A distance sensor looks out through a window in a pallet shuttle's end wall and must see stored pallets above it. This part hangs the sensor under the wall's top flange.

- Datum: the flange's underside and the wall's inner face. The flange is 4 mm thick and reaches 41 mm in from the wall.
- Two countersunk M4 x 10 screws come down through the flange, 26 mm apart and 13 mm from the wall. Nobody can hold a nut below.
- Sensor: 46 x 28 x 34 mm, 65 g, with two M4 threads 26 mm apart and 8 mm deep in its top.
- It must look outward and 10° up, its screws about 42 mm from the wall.
- Room along the wall: 80 mm.
- Vibration from travel, down to -25 °C.
- 1,600 a year.

The only thing this bracket really sets is an angle, and one bend sets it. A flat foot lies under the flange. From there a 30 mm tongue slopes down by 10° towards the inside, so a sensor screwed under it looks outward and up.

The material is S235, 3 mm thick and 40 mm wide. For 65 g that is ample, and the thickness is there for the threads: the foot is tapped M4, which gives about four turns and does away with nuts. Its holes are 11 mm from the bend, and the foot ends 5 mm short of the wall.

The tongue has two 4.5 mm clearance holes, 18 mm from the bend. An M4 x 10 screw then reaches 7 mm into the sensor's 8 mm threads. It needs a button head, 2.2 mm high: the flange's edge hangs over it, about 3 mm above the tongue, and a 4 mm cap head would strike it.

Each bracket is laser-cut, bent, drilled and tapped in a jig, and zinc-plated.

CAD program (FreeCAD, mm):

```python
"""Sensor bracket. z = 0 is the flange's underside; y = 0 is the bend, 24 mm from the wall's inner face, and y runs inwards.

EYE_BEND_Y and EYE_SCREW_Y count from the shuttle's middle towards the wall.
"""

import FreeCAD as App
import Part
from FreeCAD import Vector
from math import cos, radians, sin, tan

SENSOR_PITCH = 26
EYE_TILT = 10
EYE_BRACKET = (40, 19, 30, 3)
EYE_BEND_Y = 462
EYE_SCREW_Y = 473
CLEAR = {3: 3.4, 4: 4.5, 5: 5.5, 6: 6.6, 8: 9, 10: 11, 12: 13.5}  # ISO 273


def folded(foot, tongue, thickness, radius, tilt, x):
    """The section of a bent sheet, its foot's top at z = 0 and its tongue tilted down."""
    a = radians(tilt)
    centre = Vector(x, -radius * tan(a / 2), -thickness - radius)

    def around(r, angle):
        return centre + Vector(0, sin(angle), cos(angle)) * r

    outer = [around(radius + thickness, angle) for angle in (0, a / 2, a)]
    inner = [around(radius, angle) for angle in (a, a / 2, 0)]
    tip = Vector(x, tongue * cos(a), -thickness - tongue * sin(a))
    tip_top = tip + Vector(0, sin(a), cos(a)) * thickness
    heel = Vector(x, -foot, -thickness)
    heel_top = Vector(x, -foot, 0)
    edges = [
        Part.LineSegment(heel_top, outer[0]),
        Part.Arc(*outer),
        Part.LineSegment(outer[2], tip_top),
        Part.LineSegment(tip_top, tip),
        Part.LineSegment(tip, inner[0]),
        Part.Arc(*inner),
        Part.LineSegment(inner[2], heel),
        Part.LineSegment(heel, heel_top),
    ]
    return Part.Face(Part.Wire([e.toShape() for e in edges]))


def both(x, y):
    return [(x, y), (-x, y)]


def shifted(points, by):
    return [(x + by[0], y + by[1]) for x, y in points]


def drills(d, at, low, high):
    return [Part.makeCylinder(d / 2, high - low, Vector(x, y, low)) for x, y in at]


SENSOR_SCREWS = both(SENSOR_PITCH / 2, 0)
EYE_MOUNT = App.Placement(
    Vector(0, 0, -EYE_BRACKET[3]), App.Rotation(Vector(1, 0, 0), -EYE_TILT)
) * App.Placement(Vector(0, EYE_BRACKET[2] - 12, 0), App.Rotation())  # under the bracket's tongue, between its screws

width, foot, tongue, t = EYE_BRACKET
part = folded(foot, tongue, t, t, EYE_TILT, -width / 2).extrude(Vector(width, 0, 0))
holes = drills(4, shifted(SENSOR_SCREWS, (0, EYE_BEND_Y - EYE_SCREW_Y)), -t, 0)  # M4
holes += [h.transformed(EYE_MOUNT.toMatrix()) for h in drills(CLEAR[4], SENSOR_SCREWS, 0, t)]

result = part.cut(holes)
Part.show(result)
```
